Base ring of a lift-off ball hopper; walls, pole rim and latches all meet on it. x and y from its middle, z above the court.
- Rests at z = 396 on the robot, over a lip of 318.4 x 286.4 that rises to 402.5. Outline outside 322 x 290, corners 14.
- Latch catches on both sides: M3 threads at y = −68 ± 5.5, z = 407; up to 500 N pull each.
- Plastic rim round the outside from z = 425 to 466, its four quarters meeting at the middle of each face: M4 at both sides, y = −127.5 and 121, z = 435 and 457. It brings up to 30 N m from each of four net poles.
- End walls inside, side walls outside: M4 at x = ±140.5 on the ends and y = ±123 on the sides, M3 at the middle of each end, all at z = 487.
- Balls of 20 m/s strike the walls.
- 2,000 a year.

Three things stack up on this ring, and their order sets its height: catches lowest, the rim above them, the wall screws on top. From 396 to 495 it is 99 high, with 8 of metal above the last screw line.

It is one laser-cut strip, 1.5 thick, rolled round four corners. Blows on walls and poles end here, so it is 6061-T6, which yields at about 276 MPa where soft folding sheet gives way near 193. That temper cracks in tight folds, but the corners' inside radius of 12.5 is over eight times the thickness.

The ends are not welded, which would soften the temper. They meet with a 0.4 gap at x = 60 on the rear face. There a rim quarter lies across the seam, away from the quarters' own joint, and holds it shut.

The inside clears the lip by 0.3 all round, so the hopper drops on by hand.

The part in OpenSCAD (millimetres):

```openscad
// Collar.

$fn = 96;
eps = 0.01;

// ISO 273, medium
CLEAR_3 = 3.4;
CLEAR_4 = 4.5;
CLINCH_3 = 4.2;  // self-clinching nut: shank

BODY_X = 161;  // half width
BODY_HALF = 145;  // half depth
BODY_Y = 5;  // middle
BODY_R = 14;  // corner
SKIN_T = 1.5;  // sheet
BAND_TOP = 396;
LATCH_Y = -63;
HOOK_Z = 399;
CATCH_HOLES = [[8, -5.5], [8, 5.5]];
COLLAR_TOP = 495;
WALL_SCREW = [140.5, 487];  // on the ends
WING_SCREW = 123;  // from the middle of the sides
COLLAR_SEAM = [60, 0.4];  // place and width, at the rear
RIM_HOLES = [for (y = [-127.5, 121], z = [435, 457]) [y, z]];
SIDES = [-1, 1];

WALL_HOLES = [for (s = SIDES) [s * WALL_SCREW[0], WALL_SCREW[1]]];
WALL_MIDDLE = [0, WALL_SCREW[1]];
WING_HOLES = [for (s = SIDES) [s * WING_SCREW, WALL_SCREW[1]]];  // through side wall, collar and the end wall's wing

module section(inset) {
    offset(r = BODY_R - inset)
        square([2 * (BODY_X - BODY_R), 2 * (BODY_HALF - BODY_R)], center = true);
}

// The body's section as a closed band of sheet, its outside inset from the body's.
module wrap(inset, thickness = SKIN_T) {
    difference() {
        section(inset);
        section(inset + thickness);
    }
}

module holes(places, d) {
    for (p = places)
        translate(p) circle(d = d);
}

difference() {
    translate([0, 0, BAND_TOP])
        linear_extrude(COLLAR_TOP - BAND_TOP)
            wrap(0);

    // seam
    translate([COLLAR_SEAM[0] - COLLAR_SEAM[1] / 2, BODY_HALF - 2 * SKIN_T, BAND_TOP - eps])
        cube([COLLAR_SEAM[1], 4 * SKIN_T, COLLAR_TOP - BAND_TOP + 2 * eps]);

    // holes through the front and rear
    rotate([90, 0, 0])
        linear_extrude(2 * (BODY_HALF + eps), center = true) {
            holes(WALL_HOLES, CLEAR_4);
            holes([WALL_MIDDLE], CLEAR_3);
        }

    // holes through the sides
    rotate([90, 0, 90])
        linear_extrude(2 * (BODY_X + eps), center = true) {
            holes(concat(RIM_HOLES, WING_HOLES), CLEAR_4);
            holes([for (c = CATCH_HOLES) [LATCH_Y - BODY_Y + c[1], HOOK_Z + c[0]]], CLINCH_3);
        }
}
```
